Dust-laden air rises through a 30 mm hole in the ABS floor of a vacuum station's bag chamber and must be turned sideways into the bag. Take the hole's centre, on top of the floor, as the datum. A locating rim 1.5 mm high surrounds the hole. Inside, it runs from 19.15 mm behind the centre to 17.2 mm ahead and 24.15 mm to each side, with 4.65 mm corners.

The bag's upright collar has its face 19.5 mm ahead, with the inlet's axis 42 mm up. A foam ring 4 mm thick, 34 mm inside and 44 mm outside, has to be squeezed to 2.9 mm between collar and this part. The chamber's lid is 107 mm above the floor. When the bag is full, the chamber's suction pulls the walls outward. The joint to the floor must be airtight for life; 100,000 a year.

A box with an open foot and one round mouth does the turn. It is moulded in ABS, like the floor, so that its foot can be welded airtight.

Its foot is 36.05 × 48 mm, which leaves 0.15 mm all round inside the rim. The front wall leans in with the 0.6° draft. I set the foot so that this wall stands 16.6 mm ahead of the datum at the height of the mouth, which gives the foam its 2.9 mm.

The mouth is 34 mm across, matching the foam ring. Its 908 mm² exceed the 707 mm² of the hole below, so dirt doesn't meet a narrower passage there. At the foot, the front wall's inside is 14.45 mm ahead, so it juts 0.55 mm over the hole's edge. That covers 3 mm², under half a percent of the hole, and leaves 2.05 mm of the wall's thickness to weld. The box is 67 mm high, which puts the inside of its roof 5.4 mm above the mouth. Walls and roof are 2.6 mm thick against the suction, with the roof's inside edge rounded to 1 mm.

The core draws out through the foot, and one slide forms the mouth. The sprue sits on the roof, where nothing seats.

The model, in build123d:

```python
"""Inlet hood. The datum, the hole's centre on top of the floor, is at (-120, 240, 118); ahead is +x and up is +z."""

import math
from functools import cache
from build123d import *

DRAFT = 0.6
RISER_AT = (-120, 240)
CHAMBER_Z = (114.5, 118, 232)
HOOD_X = -103.4
BAG_INLET_Z = 160
BAG_INLET_D = 34


def rect(x0, x1, y0, y1, r=0.0):
    with BuildSketch(mode=Mode.PRIVATE) as sketch:
        with Locations(((x0 + x1) / 2, (y0 + y1) / 2)):
            RectangleRounded(abs(x1 - x0), abs(y1 - y0), r) if r else Rectangle(abs(x1 - x0), abs(y1 - y0))
    return sketch.sketch


def discs(d, *points):
    with BuildSketch(mode=Mode.PRIVATE) as sketch:
        with Locations(*(points or [(0, 0)])):
            Circle(d / 2)
    return sketch.sketch


def pad(sketches, start, end, along="z", taper=DRAFT, mode=Mode.ADD, r=0.0):
    """Extrudes from start to end along an axis, narrowing by the draft; r rounds the end's edges. Along x a sketch shows (y, z), along y (x, z)."""
    plane, sign = {"x": (Plane.YZ, 1), "y": (Plane.XZ, -1), "z": (Plane.XY, 1)}[along]
    plane, way = plane.offset(sign * start), plane.z_dir * sign * math.copysign(1, end - start)
    solids = []
    for sketch in sketches if isinstance(sketches, list) else [sketches]:
        for solid in extrude(plane * sketch, abs(end - start), dir=way, mode=Mode.PRIVATE).solids():
            walls = [face for face in solid.faces() if abs(face.normal_at().dot(way)) < 0.5]
            solid = solid.draft(walls, Plane(plane.origin, z_dir=way), taper) if taper else solid
            solids.append(solid.fillet(r, solid.faces().sort_by(Axis((0, 0, 0), way))[-1].edges()) if r else solid)
    if mode != Mode.PRIVATE:
        add(solids, mode=mode)
    return Part(solids)


def pocket(sketches, mouth, bottom, along="z", taper=DRAFT, r=0.0):
    pad(sketches, mouth, bottom, along, taper, Mode.SUBTRACT, r)


def tool(sketches, start, end, along="z", taper=DRAFT, r=0.0):
    """A drafted body, to be cut from a piece or from another such body."""
    return pad(sketches, start, end, along, taper, Mode.PRIVATE, r)


def hood_plan(inset):
    return rect(RISER_AT[0] - 19 + inset, HOOD_X + 0.45 - inset, RISER_AT[1] - 24 + inset, RISER_AT[1] + 24 - inset, 4.5 - inset)


@cache
def inlet_hood_blank():
    foot = CHAMBER_Z[1]
    with BuildPart() as part:
        pad(hood_plan(0), foot, BAG_INLET_Z + 25)
        pocket(hood_plan(2.6), foot, BAG_INLET_Z + 22.4, r=1)
    return part.part


def inlet_hood_mouth():
    return tool(discs(BAG_INLET_D + 0.5, (RISER_AT[1], BAG_INLET_Z)), HOOD_X + 25, HOOD_X - 4, "x")


with BuildPart() as part:
    add(inlet_hood_blank())
    add(inlet_hood_mouth(), mode=Mode.SUBTRACT)

result = part.part
```
